Seven cross members support the deck of a spraying cart, which makes 350 a year. I'd like one part for all seven places.

Measured from the cart's centreline:
- It rests on two chassis rails, 30 mm wide, centred at ±139.
- Lashing rails of 20 mm tube lie on top, centred at ±283.
- M8 bolts pass vertically at ±139 (deck to chassis) and ±75 (mast foot). Each runs in a 14 mm steel sleeve, 30 mm long, that carries its clamping force.
- Sheet covers at the deck's ends leave 596 mm between their flanks.

The deck takes 160 kg. Assume two members carry it all, with 400 N at each lashing rail. Deck sheet and rails are welded on. Spray and mud get everywhere.

A straight length of 30 × 30 × 2 square tube answers this. It matches the 30 mm sleeves and gives a flat top for the deck sheet.

The ends overhang the chassis. 400 N at 283 mm makes 58 N m at the bolt hole at 139. With 14 mm missing from top and bottom wall, and the corners rounded, the section modulus is about 1,130 mm³, so the stress is 51 MPa. S235 has ample reserve.

I saw it to 590 mm. That supports the lashing rails to their outer edge at 293 and clears the end covers by 3 mm a side. Every bearer gets all four 14 mm cross holes, though only some places use them. Drilling a few spare holes is cheaper than keeping several kinds of almost identical tube apart on the welding bench. The open ends are filed by hand before coating. The coating reaches only a little way into them, and spray also gets in through the unused holes, so with coating alone the 2 mm walls would rust from inside. I therefore have each tube sprayed with cavity wax along its whole inside, once the deck is welded and coated and before the end covers go on. A 5 mm lance goes in to the middle from both ends; it passes the 14 mm sleeves, which leave 6 mm on either side in the 26 mm bore. The ends stay open to drain.

The part in build123d (millimetres):

```python
"""Deck bearer. It lies along z, with z = 0 on the cart's centreline; y points up, along the bolts."""

from build123d import *

CUT = Mode.SUBTRACT
HALF = 154  # half the chassis' width, over its rails
TUBE, TUBE_WALL, TUBE_R = 30, 2, 3
RAIL_X = HALF - TUBE / 2
BEARER_L = 590
FOOT_BOLT_X = 75
CRUSH_D = 14


def block(x0, x1, y0, y1, z0, z1, r=0, about=None, mode=Mode.ADD):
    """A box between its faces; r rounds all edges, or those along the axis about."""
    with BuildPart(mode=Mode.PRIVATE) as box:
        with Locations(((x0 + x1) / 2, (y0 + y1) / 2, (z0 + z1) / 2)):
            Box(abs(x1 - x0), abs(y1 - y0), abs(z1 - z0))
        if r:
            fillet(box.edges().filter_by(about) if about else box.edges(), r)
    add(box.part, mode=mode)


def rod(d, a, b, mode=Mode.ADD):
    a, b = Vector(a), Vector(b)
    with Locations(Plane((a + b) / 2, z_dir=b - a)):
        Cylinder(d / 2, (b - a).length, mode=mode)


def square_tube(length, size=TUBE, wall=TUBE_WALL, r=TUBE_R):
    for half, radius, mode in ((size / 2, r, Mode.ADD), (size / 2 - wall, r - wall, CUT)):
        block(-half, half, -half, half, -length / 2, length / 2, radius, Axis.Z, mode)


with BuildPart() as bearer:
    square_tube(BEARER_L)  # cavity wax protects its inside, sprayed after welding and coating
    for x in (-RAIL_X, -FOOT_BOLT_X, FOOT_BOLT_X, RAIL_X):
        rod(CRUSH_D, (0, -TUBE, x), (0, TUBE, x), CUT)

result = bearer.part
```
